A drone's camera fork rolls ±30° about a fore-and-aft axis, and this part holds its servo and bearings. Measured forward from the rear bearing's rear face, two 6 × 13 × 5 bearings lie at 0 to 5 and 15 to 20; the servo body, 34 × 20 × 23 long, lies from 8 to 31 behind, its axis 9.5 from one end, with a 16 mm output wheel ahead, a lead from the other end at 20 behind and M2 threads above and below, 28 behind and 4 toward the lead. A back plate closes the part at 31.25 behind, with screws 12.5 and 28.5 either side of the axis and 9 above and below. The fork straddles the bearings in a slot 22 wide with 3.5 corner radii, from 21 back to 5.5, and its plates reach 2. A hard landing puts 31 N on the camera, 96 ahead; 250 a year, outdoors.

The camera hangs far ahead of a short bearing pair, so the boss around the bearings is what matters. The front bearing takes 31 × 93.5 / 15 = 193 N.

The boss is 20 mm across, 1 mm clear of the fork's slot on each side, and its end has a 1.5 mm chamfer to miss the slot's round corners. Behind the fork's wings it flares to 23.6 and runs into a front wall 8 mm thick. Where the flare ends, 193 × 12.3 / 673 mm³ gives 3.5 MPa, low for PA12.

It is powder-printed lying down, so that the layers run along the boss. Printing alone can't hold a bearing fit, so both seats are bored to 12.92 afterwards. The rear one is 0.2 mm deeper than its bearing needs, so the outer rings aren't squeezed endwise.

The servo slides in from behind. Slots 9 mm high in both end walls pass its lead and let the thin walls close on it when the screws above and below it are tightened.

The part in FreeCAD (millimetres):

```python
"""Roll housing. The rear bearing's rear face is centred on (0, -38, 94); forward is -Y, up is +Z, and the servo's lead end points to -X."""

import FreeCAD as App
import Part
from FreeCAD import Vector

SIDES = (1, -1)
PIVOT_BEARING = (6, 13, 5, 8.2)
PIVOT_SEAT_D = PIVOT_BEARING[1] - 0.08
AXIS_Z = 94
SERVO = (34, 20, 23)
SERVO_AXIS = 9.5
HORN_D = 16
HORN = 3
SERVO_SCREW = (4, 3)
COLLAR = 3.5
SHAFT_FLANGE = 1.5
END_PLAY = 0.2
SERVO_FACE = COLLAR + SHAFT_FLANGE + HORN  # behind the bearing
SERVO_BACK = SERVO_FACE + SERVO[2]
CASE_WALL = 2
LIP_D = 11.4
LIP = 1
HORN_ROOM_D = HORN_D + 1.2
ROLL_FACE, ROLL_BOSS_D, ROLL_ROOT = 0.5, 20, (23.6, 5)  # the boss flares into a solid front wall: across, long
ROLL_BOSS_EDGE = 1.5  # chamfer on the boss's end, clear of the round inside corners of the fork that turns about it
ROLL_Y = -38
ROLL_SPAN = 20
ROLL_SCREWS = [(x, z) for x in (12.5, -28.5) for z in (-9, 9)]
TAPPING_PILOT = 1.7
LEAD_IN = 0.4
M2_LOOSE = 2.4
SINTER_PLAY = 0.5
X, Y, Z = Vector(1, 0, 0), Vector(0, 1, 0), Vector(0, 0, 1)


def boss(d, start, way, length):
    return Part.makeCylinder(d / 2, length, start, way)


def lead_in(d, mouth, way):
    """Chamfers the mouth of a bore that runs on along way."""
    return Part.makeCone(d / 2 + LEAD_IN, d / 2 - LEAD_IN, 2 * LEAD_IN, mouth, way)


def seat(d, mouth, way, length):
    return boss(d, mouth, way, length).fuse(lead_in(d, mouth, way))


def at(x, up, ahead):
    """Point given from the centre of the rear bearing's rear face."""
    return Vector(x, ROLL_Y - ahead, AXIS_Z + up)


def round_edges(box, way, radius):
    """Rounds the four edges of a box that run along way."""
    edges = [e for e in box.Edges if abs(e.tangentAt(e.FirstParameter).dot(way)) > 0.9]
    return box.makeFillet(radius, edges)


def servo_room(body):
    """Pocket for a servo and its shaft's flange, and the seats of the bearings ahead of it."""
    outside, width = PIVOT_SEAT_D, PIVOT_BEARING[2]
    long, wide = SERVO[0] + SINTER_PLAY, SERVO[1] + SINTER_PLAY
    pocket = Part.makeBox(long, SERVO[2] + 10, wide,
                          at(SERVO_AXIS - SERVO[0] / 2 - long / 2, -wide / 2, SINTER_PLAY - SERVO_FACE))
    body = body.cut(pocket)
    body = body.cut(boss(HORN_ROOM_D, at(0, 0, -SERVO_FACE), -Y, SERVO_FACE - LIP))
    body = body.cut(boss(LIP_D, at(0, 0, -2), -Y, ROLL_SPAN + 2))
    body = body.cut(seat(outside, at(0, 0, ROLL_SPAN), Y, width))
    body = body.cut(seat(outside, at(0, 0, -LIP), -Y, LIP + width + END_PLAY))
    for side in SIDES:  # each screw draws the servo against a pad
        place = at(-SERVO_SCREW[0], side * (SERVO[1] / 2 + CASE_WALL), SERVO_SCREW[1] - SERVO_BACK)
        way = Vector(0, 0, -side)
        body = body.fuse(boss(6, place, way, CASE_WALL)).removeSplitter()
        body = body.cut(boss(M2_LOOSE, place, way, CASE_WALL))
    return body


ROLL_BACK_Y = ROLL_Y + SERVO_BACK + SINTER_PLAY / 2

middle = sum(x for x, z in ROLL_SCREWS) / 4
across = ROLL_SCREWS[0][0] - ROLL_SCREWS[-1][0] + 5.5
high = SERVO[1] + 2 * CASE_WALL
case = Part.makeBox(across, ROLL_BACK_Y - ROLL_Y + ROLL_FACE, high, at(middle - across / 2, -high / 2, ROLL_FACE))
case = round_edges(case, Y, 3)

root_end = ROLL_FACE + ROLL_ROOT[1]
edge_start = ROLL_SPAN - ROLL_BOSS_EDGE
housing = case.multiFuse([
    Part.makeCone(ROLL_ROOT[0] / 2, ROLL_BOSS_D / 2, ROLL_ROOT[1], at(0, 0, ROLL_FACE), -Y),
    boss(ROLL_BOSS_D, at(0, 0, root_end), -Y, edge_start - root_end),
    Part.makeCone(ROLL_BOSS_D / 2, ROLL_BOSS_D / 2 - ROLL_BOSS_EDGE, ROLL_BOSS_EDGE, at(0, 0, edge_start), -Y),
]).removeSplitter()

housing = servo_room(housing)
for x, z in ROLL_SCREWS:
    housing = housing.cut(boss(TAPPING_PILOT, Vector(x, ROLL_BACK_Y, AXIS_Z + z), -Y, 9))

# reaches the servo's socket, and lets the walls close on it
slot = Part.makeBox(80, 40, 9, Vector(-40, ROLL_BACK_Y - 20, AXIS_Z - 4.5))
housing = housing.cut(round_edges(slot, X, 2))

result = housing.removeSplitter()
Part.show(result)
```
